This is the upper half of a toy's twin gearbox, 60,000 a year, which meets its base on the plane of all shafts (z = 0) and hangs by 2.6 mm screws from 5.4 mm hull posts that end at z = 12.5, at (-11, -19) and (11, 5) mm; x runs from the middle, y rearward from the axles. Each side holds a motor (15 mm across flats, 20 mm round, x 5.5 to 30.5, y -37.5, with round bosses on its ends: 10 mm to x 3.5 and 6 mm to x 32.1), 2 mm pins at y -25 (x 24 to 40) and -12.5 (x 20 to 36), whose gears span x 28.5 to 37.4 and 24 to 32.9 and bear a gate's stub of up to 0.6 mm on their inner ends, and a 3 mm axle with a gear at x 21 to 28; all gears have 10.5 mm radius. A pin pushes with up to 22 N, the motor leads leave upward, base screws come at (0, -23) and (0, 6.4), and the hull leaves 85 mm of width (72 mm behind y 2, between the tubes of its own screws) and 15 mm of height.

All shafts lie in the split plane, so each can drop into half seats, and the lid draws off its mould without slides. I make it an ABS box, 84 mm wide (69.4 mm from y -10.7 rearward, to pass between the hull's screw tubes) and 12.5 mm high, with 1.6 mm walls; the ceiling at 10.9 mm clears the gears by 0.4 mm.

Ribs do the carrying. They cradle the motors, and stand at both ends of each pin, close to the gears, where the 22 N arrives. Their faces leave the gears on the pins 0.2 mm of float at either end; 4.2 mm pockets, sunk 0.6 mm into the inner faces, take the gates' stubs, which would otherwise jam in that gap.

Two bosses take the base's screws. At the hull posts, 8.4 mm pads rise 0.8 mm above the roof and receive the posts' ends, which locates the box before its screws go in from below. A 16 x 4 mm slot by the motors' inner ends lets their leads out.

The part in FreeCAD (millimetres):

```python
"""Gearbox lid. Here y runs rearward from the robot's middle, so the axles lie at y = 77 (WHEEL_Y), not at 0."""

import math
import FreeCAD as App
import Part
from FreeCAD import Vector

RIB = 1.6
FINE = 0.6
LEAST = 0.55
COVE, ROOT = 0.8, 0.5  # radii of the inside corners between walls, and at the roots of ribs
VESTIGE = 0.6  # the room that a gate's stub is given
PLAY = 0.25
LEAD_IN = 0.3
SCREWS = {2.6: dict(pilot=2.1, clear=2.9, boss=5.4)}
SEAT, SPIGOT = 2.0, 0.8  # the floor under a screw head; how far a boss enters its well
WHEEL_Y = 77
AXLE_D = 3
MODULE = 0.5
PINION_Z = 9
GEAR_Z = 41
GEAR_W = 3
PINION_W = 5.5
STAGE = 4.5
GEAR_PIN = 2
GATE_POCKET_D = 4.2
CENTRES = MODULE * (PINION_Z + GEAR_Z) / 2
GEAR_Y = [WHEEL_Y - k * CENTRES for k in (3, 2, 1)]  # motor, first gear, second gear
MOTOR_X = 30.5
FIRST_GEAR_X = 37
GEAR_PIN_X = (24, 20)
GEARBOX = [(0, 30), (42, 30, 2.6), (42, 66.3, 2.6), (34.7, 66.3), (34.7, 91, 2.6), (0, 91)]
GEARBOX_H = 12.5
GEARBOX_RIBS = [(2, 31, 3.4, GEAR_Y[0] + 3), (10, 31, 11.4, GEAR_Y[0] + 10), (25, 31, 26.4, GEAR_Y[1]),
                (MOTOR_X + 0.1, 31, MOTOR_X + 1.5, GEAR_Y[0] + 7),
                (22.8, GEAR_Y[1] - 1.9, 28.3, GEAR_Y[1] + 1.9), (37.6, GEAR_Y[1] - 1.9, 41, GEAR_Y[1] + 1.9),
                (18.8, GEAR_Y[2] - 1.9, 23.8, GEAR_Y[2] + 1.9), (33.1, GEAR_Y[2] - 1.6, 37.5, GEAR_Y[2] + 1),
                (18.2, WHEEL_Y - 4, 20.2, 90), (28.3, WHEEL_Y, 29.8, 90)]  # they carry the motor, the two pins and the axle, clear of its gear's gate
GEARBOX_SCREWS, GEARBOX_POSTS = [(0, 54), (0, 83.4)], [(-11, 58), (11, 82)]
PIN_SEAT_D = GEAR_PIN + 0.04
SIDES = (-1, 1)


def tan(degrees):
    return math.tan(math.radians(degrees))


def both(half):
    """A whole outline from its half on the side of the positive first coordinate."""
    corners = [p for p in half if p[0]]
    return corners + flipped(corners[::-1])


def flipped(points, way=-1):
    return [(way * p[0], *p[1:]) for p in points]


def rect(x0, y0, x1, y1, r=0):
    return [(x0, y0, r), (x1, y0, r), (x1, y1, r), (x0, y1, r)]


def outline(points, inset=0.0, z=0.0):
    """The closed row of edges through corners (x, y) or (x, y, radius), moved inward by inset."""
    if sum(a[0] * b[1] - a[1] * b[0] for a, b in zip(points, [*points[1:], points[0]])) < 0:
        points = points[::-1]
    spots, corners = [Vector(p[0], p[1], z) for p in points], []
    for k, p in enumerate(points):
        before = (spots[k] - spots[k - 1]).normalize()
        after = (spots[(k + 1) % len(spots)] - spots[k]).normalize()
        turn = math.atan2(before.cross(after).z, before.dot(after))
        inward = Vector(-before.y - after.y, before.x + after.x, 0).normalize()
        tip = spots[k] + inward * (inset / math.cos(turn / 2))
        if len(p) > 2 and p[2]:
            r = max(p[2] - math.copysign(1, turn) * inset, 0.3)
            leg, rise = r * abs(math.tan(turn / 2)), math.copysign(r / math.cos(turn / 2) - r, turn)
            corners.append((tip - before * leg, tip + inward * rise, tip + after * leg))
        else:
            corners.append((tip,))
    edges = []
    for k, corner in enumerate(corners):
        if len(corner) > 1:
            edges.append(Part.Arc(*corner).toShape())
        edges.append(Part.LineSegment(corner[-1], corners[(k + 1) % len(corners)][0]).toShape())
    return edges


def drawn(low, high):
    """The solid between two like outlines: flat faces between their lines, cones between their arcs."""
    sides = []
    for a, b in zip(low, high):
        a0, a1 = [a.valueAt(u) for u in a.ParameterRange]
        b0, b1 = [b.valueAt(u) for u in b.ParameterRange]
        if isinstance(a.Curve, Part.Circle):
            angle = math.degrees(a.Length / a.Curve.Radius)
            sides.append(Part.LineSegment(a0, b0).toShape().revolve(a.Curve.Center, a.Curve.Axis, angle))
        else:
            sides.append(Part.Face(Part.makePolygon([a0, a1, b1, b0, a0])))
    shell = Part.makeShell([Part.Face(Part.Wire(low)), *sides, Part.Face(Part.Wire(high))])
    shell.sewShape()
    if shell.Volume < 0:
        shell.reverse()
    return Part.makeSolid(shell)


def prism(points, z0, z1, inset=0.0, draft=0.0, edge=0.0):
    """The outline at z0, drawn to z1; it narrows on the way by the draft, or widens if that is negative. edge rounds the far end."""
    solid = drawn(outline(points, inset, z0), outline(points, inset + abs(z1 - z0) * tan(draft), z1))
    if edge:
        solid = solid.makeFillet(edge, [e for e in solid.Edges if abs(e.CenterOfMass.z - z1) < 1e-4])
    return solid


def peg(spot, d, z0, z1, draft, lead):
    """A round pin of diameter d at z0, drawn up to z1 like a prism. lead flares the end at z0, as a hole's mouth, or chamfers it if negative."""
    length, tip = z1 - z0, abs(lead)
    r0, r1 = d / 2, d / 2 - length * tan(draft)
    end = Part.makeCone(r0 + lead, r0, tip, Vector(spot[0], spot[1], z0))
    return end.fuse(Part.makeCone(r0, r1, length - tip, Vector(spot[0], spot[1], z0 + tip)))


def creases(solid):
    """The sharp ridges of a solid."""
    normals, found = {}, []
    for face in solid.Faces:
        for edge in face.Edges:
            spot = edge.valueAt(sum(edge.ParameterRange) / 2)
            normal = face.normalAt(*face.Surface.parameter(spot))
            other = normals.setdefault(edge.hashCode(), normal)
            if normal.cross(other).Length > 0.3:
                # around a ridge only one quarter is solid, around a valley three are
                around = [spot + (normal * a + other * b) * 0.01 for a in SIDES for b in SIDES]
                if sum(solid.isInside(p, 1e-6, False) for p in around) == 1:
                    found.append(edge)
    return found


def coved(room, mouth, r=COVE):
    """A room with its ridges rounded, but for those of its open face at the height mouth: cut out of a piece, it leaves round inside corners."""
    return room.makeFillet(r, [e for e in creases(room) if abs(e.CenterOfMass.z - mouth) > 1e-3])


def boss(spot, face, root, d=2.6):
    """A screw boss from its face to the wall at root, with its pilot hole."""
    body = peg(spot, SCREWS[d]["boss"], face, root, -FINE, -LEAD_IN)
    return body.cut(peg(spot, SCREWS[d]["pilot"], face, root, LEAST, LEAD_IN))


def post_holes(spot, face, d=2.6):
    """The screw's hole through a post, and the recess that takes a boss's end."""
    size = SCREWS[d]
    return [Part.makeCylinder(size["clear"] / 2, SEAT + 2, Vector(spot[0], spot[1], face - SEAT - 1)),
            Part.makeCylinder(size["boss"] / 2 + 0.1, 2 * SPIGOT, Vector(spot[0], spot[1], face))]


def along(way, y, d, x0, x1):
    """A round pin along x, from x0 to x1 on the side way."""
    return Part.makeCylinder(d / 2, abs(x1 - x0), Vector(way * x0, y, 0), Vector(way * (x1 - x0), 0, 0))


(motor, first, second), pinion_end = GEAR_Y, FIRST_GEAR_X - GEAR_W - PINION_W
can = [(motor - 7.7, 0), (motor - 7.55, 6.6), (motor - 4, 10.1), (motor + 4, 10.1), (motor + 7.55, 6.6),
       (motor + 7.7, 0), (motor, -1)]

case = prism(both(GEARBOX), 0, GEARBOX_H, draft=FINE)
room = prism(both(GEARBOX), -1, GEARBOX_H - RIB, RIB, FINE, edge=COVE)
ribs = [prism(flipped(rect(*rib), way), -1, GEARBOX_H - 1, draft=-FINE) for rib in GEARBOX_RIBS for way in SIDES]
# two of the ribs lie flush with a wall: their faces must be one before the ridges are rounded
room = room.cut(ribs).removeSplitter().Solids[0]
case = case.cut(coved(room, -1, ROOT))

for way in SIDES:
    section = Part.Face(Part.makePolygon([Vector(way * 5, y, z) for y, z in [*can, can[0]]]))
    holes = [section.extrude(Vector(way * (MOTOR_X - 0.5 - 5), 0, 0)),
             along(way, motor, 6.1, MOTOR_X - 1, MOTOR_X + 2),
             along(way, WHEEL_Y, AXLE_D + PLAY, 17, 37)]
    holes += [along(way, y, PIN_SEAT_D, x - 0.1, x + 16.1) for y, x in zip((first, second), GEAR_PIN_X)]
    holes += [along(way, y, GATE_POCKET_D, x, x - VESTIGE - 0.2)
              for y, x in ((first, pinion_end), (second, pinion_end - STAGE))]
    case = case.cut(holes)

bosses = [boss(spot, 0, GEARBOX_H - RIB) for spot in GEARBOX_SCREWS]
posts = [Part.makeCylinder(8.4 / 2, SEAT + SPIGOT, Vector(x, y, GEARBOX_H - SEAT)) for x, y in GEARBOX_POSTS]
case = case.fuse(bosses + posts)
holes = [hole for spot in GEARBOX_POSTS for hole in post_holes(spot, GEARBOX_H)]
holes.append(prism(rect(-8, motor + 4, 8, motor + 8, 1.5), GEARBOX_H - 2.5, GEARBOX_H + 1))
case = case.cut(holes)

result = case.removeSplitter()
Part.show(result)
```
